- Carries one rotor motor at the end of a multicopter's arm.
- Datum: motor axis at x = 0; arm axis at y = z = 0, with the hub toward -x.
- Arm: carbon tube 25 mm outside, 23 mm inside, ending at x = -28. An M3 key screw enters it from above at x = -48.
- A separate cap grips the tube from below, from x = -68 to -29, with M2.5 threads at x = -62 and -35, y = ±15.5.
- A 2 mm motor plate rests at z = 13, with M3 screws at x = ±23, y = ±17.5.
- Three 2.4 mm wires leave the tube's bore and rise at x = -15.5.
- A light board hangs at z = 4.5 on M2 screws at x = 30, y = ±7.
- Loads: 22 N upward and 0.5 N m about the motor axis, with vibration.
- 800 a year.

Thrust must pass into the tube while wires come out of its end, so the mount is an open ring joined to a half sleeve. Milling both from one piece of 6061 ties the motor's seat to the tube's axis.

The 40 mm sleeve has a 2 mm wall and two ears for the cap screws. It stops 0.3 mm short of the axis, so the cap can pull tight. The ring is 4.5 mm thick round a 41 mm window that opens into the tube's bore; the tube's end butts on the ledges beside that opening.

At the sides the ring is about 5.5 mm wide. Half the thrust acts on the front screws, 28 mm from the most loaded section: 11 x 28 / 2 = 154 N mm in each side, about 8 MPa. Two raised pads and the thick root block bring all four screws to one level, with air under the plate.

The part in build123d (millimetres):

```python
"""Motor mount."""

from build123d import *

TUBE_D = 25
TUBE_WALL = 1
M25_HOLE = 2.7
KEY_X = -48
SLEEVE_X = (-68, -28)
SLEEVE_R = 14.5
SLEEVE_BLEND = 5.5
EAR_Y, EAR_Z, EAR_SEAT, SPLIT = 19, 5.5, 5, 0.3
CAP_SCREWS = [(x, y) for x in (-62, -35) for y in (-15.5, 15.5)]
TRAY_PLAN, TRAY_Z, TRAY_WINDOW, TRAY_ROOT = [(-28, 22.5), (0, 26), (27, 22), (36, 10)], (4.5, 9), 20.5, -18.5
PAD_Z, PAD_AT, PAD_D = 13, (23, 17.5), 8
LIGHT_X = 28
LIGHT_SCREW = (2, 7)
UP = (Align.CENTER, Align.CENTER, Align.MIN)


def corners(x, y):
    return [(-x, -y), (x, -y), (x, y), (-x, y)]


LIGHT_SCREWS = [(LIGHT_SCREW[0], side * LIGHT_SCREW[1]) for side in (-1, 1)]


def sleeve_section():
    """Half of the clamp on the tube's end, with its two ears."""
    with BuildSketch(Plane.YZ.offset(SLEEVE_X[0])) as section:
        Circle(SLEEVE_R)
        Rectangle(2 * EAR_Y, 2 * EAR_Z)
        fillet([v for v in section.vertices() if v.Y > 1 and abs(v.X) < SLEEVE_R], SLEEVE_BLEND)
        with Locations((0, SPLIT)):
            Rectangle(2 * EAR_Y, SLEEVE_R, align=(Align.CENTER, Align.MIN), mode=Mode.INTERSECT)
        Circle(TUBE_D / 2, mode=Mode.SUBTRACT)
        fillet(section.vertices().group_by(Axis.Y)[0], 0.5)
    return section.sketch


def tray_outline():
    with BuildSketch() as outline:
        Polygon(*[(x, -y) for x, y in TRAY_PLAN], *TRAY_PLAN[::-1], align=None)
        fillet([v for v in outline.vertices() if v.X > SLEEVE_X[1]], 5)
    return outline.sketch


def tray_window():
    """Open to the tube's bore, for the wires; the tube butts on the ledges at its sides."""
    with BuildSketch() as window:
        Circle(TRAY_WINDOW)
        Rectangle(1 - SLEEVE_X[1], TUBE_D - 2 * TUBE_WALL, align=(Align.MAX, Align.CENTER))
        fillet([v for v in window.vertices() if v.X < 0 and abs(v.Y) > 1], 3.5)
    return window.sketch


with BuildPart() as mount:
    extrude(Plane.XY.offset(SPLIT) * tray_outline(), PAD_Z - SPLIT)
    for z, align in ((TRAY_Z[0], Align.MAX), (TRAY_Z[1], Align.MIN)):
        with Locations((TRAY_ROOT, 0, z)):
            Box(60, 60, 10, align=(Align.MIN, Align.CENTER, align), mode=Mode.SUBTRACT)
    with Locations(*[(PAD_AT[0], side * PAD_AT[1], TRAY_Z[1]) for side in (-1, 1)]):
        Cylinder(PAD_D / 2, PAD_Z - TRAY_Z[1], align=UP)
    extrude(sleeve_section(), SLEEVE_X[1] - SLEEVE_X[0])
    extrude(tray_window(), SLEEVE_R, mode=Mode.SUBTRACT)
    with Locations(*corners(*PAD_AT)):
        Hole(1.5)  # M3
    with Locations(*[(LIGHT_X + x, y) for x, y in LIGHT_SCREWS]):
        Hole(1)  # M2
    with Locations(*[(x, y, EAR_SEAT) for x, y in CAP_SCREWS]):
        Hole(M25_HOLE / 2)
        Cylinder(2.5, 6, align=UP, mode=Mode.SUBTRACT)
    with Locations((KEY_X, 0)):
        Hole(1.5)  # M3

result = mount.part
```
